This bellows suction cup, nominal 9 mm at the lip, lifts 75 g at -60 kPa with twice that as holding force, yet has to fit a metal fitting shared with much larger cups. From the underside of its hexagon down, the fitting has a 4.4 mm stem 5.5 mm long and a 6.6 mm flange 4.3 mm high, whose last 3.5 mm taper to 3 mm; a lock ring 3 mm high, with a 9.3 mm bore and an 8.5 mm rib 1.1 to 1.5 mm above its lower face, closes over the neck. Some goods are lightly oiled, walls can be 0.8 mm in oil-resistant compounds or 0.5 mm in the freest-flowing one, and the need is 20,000 a year.

The fitting sets the neck, which at 10 mm is wider than the 9 mm bellows below it. A waist of 6 mm tucked under the neck frees the folds from that stiff block. The fitting's nose reaches through this waist: it is 3.7 mm there against 5 mm inside the waist, and the closest gap is about 0.5 mm.

Walls of 0.8 mm would be four times as stiff as 0.5 mm ones, so the cup is black silicone at 0.5 mm, transfer moulded. It swells in oil and should keep to dry goods; that need is missed.

Two crests stand 3.4 mm apart. The lip's 0.25 mm land, whose filling is to be tested, leaves 57 mm², or 3.4 N, and half of that is 2.3 times the load. The 4 mm bore seals on the stem, and the 8.3 mm collar swells to fill the ring's rib under three lugs.

CAD program (FreeCAD, mm):

```python
"""Cup 9. Z runs up from the lip; the underside of the fitting's hexagon bears on the neck's top, at z = 17.4."""

import math
import FreeCAD as App
import Part
from FreeCAD import Vector


class Adapter:
    """From the cup's end up: flange, stem."""
    flange = 6.6
    stem_h = 5.5


class Ring:  # for larger cups; this cup's smaller ring has the same rib_h, the only value used here
    rib_h = 1.5  # height of the inner step that catches under the cup's lugs


SILICONE_WALL = 0.5
FLANGE_PLAY = 0.2
POCKET_M5 = Adapter.flange + FLANGE_PLAY
BORE_M5 = 4


class Neck:  # for an M5 adapter and the small ring
    d = 10
    bore = BORE_M5  # as moulded: about a tenth under the stem, which it seals on
    grip = Adapter.stem_h  # length of that bore
    pocket = POCKET_M5  # room under it for the flange or barb that holds the cup
    mouth = 0.55  # lead-in chamfer
    top_r = 0.5
    collar = 8.3  # the lock ring's seat
    collar_h = 4.3
    lugs = 9.1  # diameter over the collar's lugs


class Cup:
    """Outside diameters, and heights above the lip."""
    lip = 9
    throat = 5.1  # the waist next to the lip
    throat_z = 1.6
    waist = 5
    root_r = 0.4  # radius in a waist
    crests = 2
    crest = 9
    crest_z = 3.2  # of the lowest crest
    pitch = 3.4
    crown_r = 0.4  # radius on a crest
    neck_z = 10.2
    height = 17.4
    wall = SILICONE_WALL
    roof_z = 10.3  # where the bellows' inside ends
    land = 0.25  # the lip tapers to its edge, and stands on a land of this width
    fold_r = 0.25  # radius inside a crest
    tuck = (6, 8.3)  # diameter and height of a last waist right under the neck


LIP_EDGE = 0.4  # height of the lip's edge
POCKET_R = 0.4  # on the pocket's corners, over which the waists are stripped
TUCK_R, HEEL_R = 0.4, 0.9  # in the waist under a neck, and on the neck's lower edge
STEP_R = 0.5  # on the neck's step
LUGS, LUG_ARC = 3, 56
LUG_Z = Ring.rib_h  # where a lug starts, above the neck's step
LUG_LAND, LUG_DEPTH = 0.2, 0.8
LUG_RAMP = 30  # degrees to the axis


def heading(a, b):
    """Direction of the straight that runs tangent from bend a to bend b."""
    dr, dz = b[0] - a[0], b[1] - a[1]
    return math.atan2(dz, dr) - math.asin((b[2] - a[2]) / math.hypot(dr, dz))


def rubber_section(bends):
    """A half section of straights and tangent arcs, closed along the axis.
    A bend is (r, z, radius): its centre, and a radius that is + round a crest, - in a waist and 0 at a corner."""
    bends = [(0, bends[0][1], 0), *bends, (0, bends[-1][1], 0)]
    edges = []
    before = None
    for a, b in zip(bends, bends[1:]):
        way = heading(a, b)
        start, end = [Vector(r + radius * math.sin(way), 0, z - radius * math.cos(way)) for r, z, radius in (a, b)]
        if a[2]:
            centre = Vector(a[0], 0, a[1])
            outward = (before - centre) + (start - centre)
            outward.normalize()
            edges.append(Part.Arc(before, centre + outward * abs(a[2]), start).toShape())
        edges.append(Part.LineSegment(start, end).toShape())
        before = end
    edges.append(Part.LineSegment(before, Vector(0, 0, bends[0][1])).toShape())
    return Part.Face(Part.Wire(edges))


def turned_section(corners):
    """A half section through corners (diameter, z)."""
    points = [Vector(d / 2, 0, z) for d, z in corners]
    return Part.Face(Part.makePolygon(points + points[:1]))


def revolve(section, angle=360):
    return section.revolve(Vector(0, 0, 0), Vector(0, 0, 1), angle)


def waists():
    """The bends between the crests, from the one next to the lip to the one under the neck."""
    between = [(Cup.waist, Cup.crest_z + (k - 0.5) * Cup.pitch, Cup.root_r) for k in range(1, Cup.crests)]
    last = (*Cup.tuck, TUCK_R)
    return [(d / 2 + radius, z, -radius) for d, z, radius in [(Cup.throat, Cup.throat_z, Cup.root_r), *between, last]]


def crest(z):
    """The bend of the crest at height z."""
    return Cup.crest / 2 - Cup.crown_r, z, Cup.crown_r


def flank_slope(z, waist):
    """The angle at which the flank runs from that waist to the crest at z."""
    r, waist_z, radius = waist
    return heading((r, z - abs(z - waist_z), radius), crest(z))


def fold_reach(z, waist):
    """How far out the bend inside the crest at z may lie, if the flank toward that waist keeps its wall."""
    r, waist_z, radius = waist
    slope = flank_slope(z, waist)
    return r + (abs(z - waist_z) * math.cos(slope) + radius - Cup.wall - Cup.fold_r) / math.sin(slope)


def waist_inside(waist):
    """The bend inside a waist: at one wall's distance."""
    r, waist_z, radius = waist
    return r, waist_z, radius - Cup.wall


def cup_outside():
    """Lip, folds, shoulder, neck and collar."""
    top = Cup.height
    throat, *upper = waists()
    bends = [(Cup.lip / 2, 0, 0), (Cup.lip / 2, LIP_EDGE, 0), throat]
    for k, waist in enumerate(upper):
        bends += [crest(Cup.crest_z + k * Cup.pitch), waist]
    step_z = top - Neck.collar_h
    bends += [(Neck.d / 2 - HEEL_R, Cup.neck_z, HEEL_R),
              (Neck.d / 2 - STEP_R, step_z - STEP_R, STEP_R), (Neck.collar / 2, step_z, 0),
              (Neck.collar / 2 - Neck.top_r, top - Neck.top_r, Neck.top_r), (Neck.bore / 2, top, 0)]
    return rubber_section(bends)


def cup_inside():
    """The air space: from the lip's land it follows the folds at one wall's distance, then narrows to pocket and neck bore."""
    top, outer = Cup.height, waists()
    bends = [(Cup.lip / 2 - Cup.land, 0, 0)]
    for k in range(Cup.crests):
        z = Cup.crest_z + k * Cup.pitch
        bends += [waist_inside(outer[k]), (min(fold_reach(z, waist) for waist in outer[k:k + 2]), z, Cup.fold_r)]
    catch_z = top - Neck.grip
    bends += [waist_inside(outer[-1]), (Neck.pocket / 2 - POCKET_R, Cup.roof_z, POCKET_R),
              (Neck.pocket / 2 - POCKET_R, catch_z - POCKET_R, POCKET_R), (Neck.bore / 2, catch_z, 0),
              (Neck.bore / 2, top - Neck.mouth, 0), (Neck.bore / 2 + Neck.mouth, top, 0)]
    return rubber_section(bends)


def lug_section():
    """A 45 degree catch beneath and a ramp on top for the lock ring; its root lies within the collar's wall."""
    z, root = Cup.height - Neck.collar_h + LUG_Z + (Neck.lugs - Neck.collar) / 2, Neck.lugs - 2 * LUG_DEPTH
    ramp_h = LUG_DEPTH / math.tan(math.radians(LUG_RAMP))
    return turned_section([(root, z - LUG_DEPTH), (Neck.lugs, z), (Neck.lugs, z + LUG_LAND), (root, z + LUG_LAND + ramp_h)])


hollow = True

part = revolve(cup_outside())
lug = revolve(lug_section(), LUG_ARC)
lugs = [lug.rotated(Vector(0, 0, 0), Vector(0, 0, 1), k * 360 / LUGS - LUG_ARC / 2) for k in range(LUGS)]
part = part.fuse(lugs).removeSplitter()
if hollow:
    part = part.cut(revolve(cup_inside())).removeSplitter()

result = part
Part.show(result)
```
